A robot's side brush turns at 160 rpm on this output shaft, which takes 0.035 N m in use and 0.15 N m in a jam. Heights are above the floor: the gearcase, of nylon with 30% glass fibre, offers an 8 mm plain bore from 18.8 to 26 mm, a nylon pinion of module 0.5 with 10 teeth and +0.35 profile shift stands 16.5 mm to the side, from 26.2 to 31 mm, and the motor's own pinion starts at 31 mm on the same axis as the shaft. Below, the brush hub has a 5.15 mm square socket from 14 to 17.5 mm and is held by a 2.2 mm thread-forming screw from underneath; the reduction must be 5.6:1, hair and dust are everywhere, so a felt washer of 8 × 15 × 1 mm lies round the shaft between gearcase and hub, and 200,000 shafts are needed a year.

Gear, journal and brush drive can be one moulding, which saves a steel shaft and a press joint. Acetal pairs well with the nylon pinion, and can run in the bore without grease. The bore's glass fibres wear it faster than plain nylon would, but the load is light: the teeth push with 35 / 14 / cos 20° = 2.7 N. They do so above the bore, so the journal bears near the bore's two ends. If 2 mm carry at each, the upper end takes 2.7 × 8.3 / 5.2 = 4.3 N, which is about 0.3 MPa over 7.8 × 2 mm, at 0.07 m/s.

The ratio asks for 56 teeth, cut with −0.35 shift to match the pinion. They are 3.8 mm wide, from 26.2 to 30 mm, so they clear the motor's pinion by 1 mm. The journal is 7.8 mm wide and tapers by 0.5 degrees toward the brush, to leave the mould.

A 5 mm square carries the torque, so the screw only holds the hub on. In a jam it sees about 4.8 × 150 / 5³ = 6 MPa. The screw forms its thread in a 1.75 mm hole, 6.5 mm deep.

A ring-shaped recess in the gear's face and a 4 mm hollow in the shaft even out the walls, so that they sink less as they cool.

CAD program (CadQuery, mm):

```python
"""Brush shaft."""

import math
import cadquery as cq

DRAFT = 0.6
SMALL_PILOT = 1.75
SHIFT, BACKLASH = 0.35, 0.07
BRUSH_STAGE = (0.5, 10, 56)
HUB_TOP = 17.5


def polar(r, angle):
    return r * math.cos(math.radians(angle)), r * math.sin(math.radians(angle))


def tip_radius(module, teeth, shift):
    return module * (teeth / 2 + 0.9 + shift)


def toothed(plane, module, teeth, shift):
    """Involute teeth of 20 degrees, one of them on +x."""
    pitch, pressure = module * teeth / 2, math.radians(20)
    base, tip, root = pitch * math.cos(pressure), tip_radius(module, teeth, shift), pitch - module * (1.25 - shift)
    middle = root + 0.45 * (tip - root)

    def half(r):
        roll = math.acos(base / r)
        return math.degrees((module * (math.pi / 2 + 2 * shift * math.tan(pressure)) - BACKLASH) / (2 * pitch) + math.tan(pressure) - pressure - math.tan(roll) + roll)

    profile = plane
    for k in range(teeth):
        rise, fall = ([polar(r, 360 * k / teeth + s * half(r)) for r in (root, middle, tip)] for s in (-1, 1))
        profile = profile.lineTo(*rise[0]) if k else profile.moveTo(*rise[0])
        profile = profile.threePointArc(rise[1], rise[2]).lineTo(*fall[2]).threePointArc(fall[1], fall[0])
    return profile.close()


BRUSH_PLANES = [(26.2, 30), (31, 34)]
SHAFT_D, SQUARE, SQUARE_Z = 7.8, 5, (14, HUB_TOP + 0.3)

# Its square carries the hub's torque; the hub's screw forms its own thread, whose grip locks it
module, _, teeth = BRUSH_STAGE
low, high = BRUSH_PLANES[0]
bottom = cq.Workplane("XY", origin=(0, 0, low))
top = cq.Workplane("XY", origin=(0, 0, high))

gear = toothed(bottom, module, teeth, -SHIFT).extrude(high - low)
journal = bottom.circle(SHAFT_D / 2).extrude(SQUARE_Z[1] - low, taper=0.5)
square = (
    cq.Workplane("XY", origin=(0, 0, SQUARE_Z[1]))
    .placeSketch(cq.Sketch().rect(SQUARE, SQUARE).vertices().fillet(0.5))
    .extrude(SQUARE_Z[0] - SQUARE_Z[1], taper=DRAFT)
)
groove = top.circle(23 / 2).extrude(-1.6, taper=DRAFT).cut(top.circle(9 / 2).extrude(-1.6, taper=-DRAFT))
bore = top.circle(4 / 2).extrude(SQUARE_Z[0] + 8 - high, taper=DRAFT)
pilot = cq.Workplane("XY", origin=(0, 0, SQUARE_Z[0])).circle(SMALL_PILOT / 2).extrude(6.5)

result = gear.union(journal).union(square).cut(groove).cut(bore).cut(pilot)
```
